Support for the bought pad that ends a robot arm's forward swing.

- Datum: the shoulder axis; x runs out along a radius, y square to it, z away from a fixed steel plate.
- Pad: 65 (x) × 32 (z) × 55 high (y), centred on x = 130, z = 25. Its struck face lies on y = 0. Its base has two M6 threads, 10 deep, at z = 18 and 32.
- Load: 67 kN on the pad toward +y, in a crash.
- Mounting: the S355 plate is flat within 45 mm of x = 137, y = 71, save for its bore of radius 122 about the axis. A reducer's case of radius 120 goes through the bore and stands out to z = 5.
- Passing parts: a hub sweeps everything beyond radius 175, from z = 28 outward. A straight edge, 45 mm off a line through the axis, swings down until that line stands at 59° to x.
- Ten a year, indoors, painted with the plate.

The pad needs a stiff seat at y = 55 that stands out from the plate, so I weld on a block of 40 mm S355. Its outline is flame-cut.

It is 32 deep in the direction of the blow. The load acts 25 mm from the plate, which makes 1,675 N·m and about 280 MPa at the block's back edge. That is below the yield of some 345 MPa and acceptable for a crash; the weld must be tested. At the seat's inner corner, at radius 124, the plate leaves it only 2 mm, and it must not run into the bore.

The seat runs from x = 111 to 163. The back narrows to 120 to 148. Its outer corner then lies at radius 172, inside the hub's 175; a square block would reach 185 and be hit. The inner corner clears the swinging edge by 13 mm instead of 5.

Two 6.6 mm holes run through from the back, so the pad can be changed with M6 × 40 screws, which take 8 mm of thread.

The part in FreeCAD (millimetres):

```python
"""Stop block. Here z runs toward the plate, whose face lies on z = 40: the brief's z is 40 minus this one."""

import FreeCAD as App
import Part
from FreeCAD import Vector

CLEAR = {4: 4.5, 5: 5.5, 6: 6.6, 8: 9, 10: 11, 12: 13.5, 16: 17.5, 20: 22}
SHOULDER_PAD = dict(width=32, height=55, at=130, gap=9, holes=[(-7, 0), (7, 0)], screw=6)
BLOCK_T = 40
BLOCK_L = 32
BLOCK_SPAN = (111, 163)
BLOCK_BACK_SPAN = (120, 148)


def outline(*corners):
    """A plate's outline through corners (x, y), counter-clockwise."""
    points = [Vector(x, y, 0) for x, y in corners]
    return Part.Face(Part.makePolygon(points + points[:1]))


BLOCK_BACK = Vector(SHOULDER_PAD["at"], SHOULDER_PAD["height"] + BLOCK_L, BLOCK_T - SHOULDER_PAD["gap"] - SHOULDER_PAD["width"] / 2)


def stop_block_outline():
    """Its back is narrower, to clear the passing hub and the swinging edge."""
    seat_y = SHOULDER_PAD["height"]
    return outline(*[(x, seat_y) for x in BLOCK_SPAN], *[(x, seat_y + BLOCK_L) for x in BLOCK_BACK_SPAN[::-1]])


block = stop_block_outline().extrude(Vector(0, 0, BLOCK_T))
for along, across in SHOULDER_PAD["holes"]:
    start = BLOCK_BACK + Vector(across, 0, along)
    block = block.cut(Part.makeCylinder(CLEAR[SHOULDER_PAD["screw"]] / 2, BLOCK_L, start, Vector(0, -1, 0)))

result = block
Part.show(result)
```
